An installer hangs a heavy enclosure door alone and drops one of these pins into each of its four hinges from above, 12,000 a year. Measured down from the top of the door's fork, the pin passes an upper lug 5.8 mm thick, the cabinet arm's knuckle, and a lower lug that ends at 49.6 mm, all with 6 mm bores that may start about 1 mm out of line; an M4 cone-point set screw in the arm, 23.8 mm down, must keep the pin from being lifted out, even if the heights are half a millimetre off. When the door is forced against its stop, the knuckle and the two lugs load the pin across with 2,240 N, and it sits outside the door's gasket, where hosed water reaches it.

A headed pin in this number is cold headed from C10C wire, with its point formed in the same run. The groove is rolled afterwards and the pin zinc plated against the water.

The shank is 5.9 mm, a free turning fit in the 6 mm bores. The stop's 2,240 N is shared by two shear planes: 1,120 / 27.3 mm² = 41 MPa, which is low for this steel.

It is 54 mm long under the head. The last 3 mm taper to 3.5 mm, so the tip enters a 6 mm bore that is 1.25 mm out of line and draws it straight. The taper begins 51 mm down, so the lower lug bears on full diameter.

The groove is 4.8 mm across and 2.8 mm wide, centred 23.8 mm down. That is wider than the screw's cone needs, so it takes up the error in height. It lies at the knuckle's middle, away from the shear planes. A head 9 mm across and 2 mm high rests on the upper lug.

CAD program (CadQuery, mm):

```python
"""Hinge pin. Pointed, to draw the bores into line. A set screw in its groove, reached only with the door open, keeps it in."""

import cadquery as cq

PLAY = 0.2
KNUCKLE_L = 36
LUG_T = 6
DROP = 1  # half the end play: hung either way up, the door rests so far below the middles of the cabinet's arms
FORK_L = KNUCKLE_L + 2 * (DROP + LUG_T)
HINGE_PIN_D, HINGE_PIN_L, HINGE_PIN_HEAD, PIN_POINT, PIN_GROOVE = 5.9, FORK_L + 4, (9, 2), (3.5, 3), (4.8, 2.8)
GROOVE_Z = DROP + PLAY - FORK_L / 2


low, high = GROOVE_Z - PIN_GROOVE[1] / 2, GROOVE_Z + PIN_GROOVE[1] / 2
pin = (
    cq.Workplane("XZ")
    .polyline(
        [
            (0, -HINGE_PIN_L),
            (PIN_POINT[0] / 2, -HINGE_PIN_L),
            (HINGE_PIN_D / 2, -HINGE_PIN_L + PIN_POINT[1]),
            (HINGE_PIN_D / 2, low),
            (PIN_GROOVE[0] / 2, low),
            (PIN_GROOVE[0] / 2, high),
            (HINGE_PIN_D / 2, high),
            (HINGE_PIN_D / 2, 0),
            (HINGE_PIN_HEAD[0] / 2, 0),
            (HINGE_PIN_HEAD[0] / 2, HINGE_PIN_HEAD[1]),
            (0, HINGE_PIN_HEAD[1]),
        ]
    )
    .close()
    .revolve(360, (0, 0, 0), (0, 1, 0))
)

result = pin
```
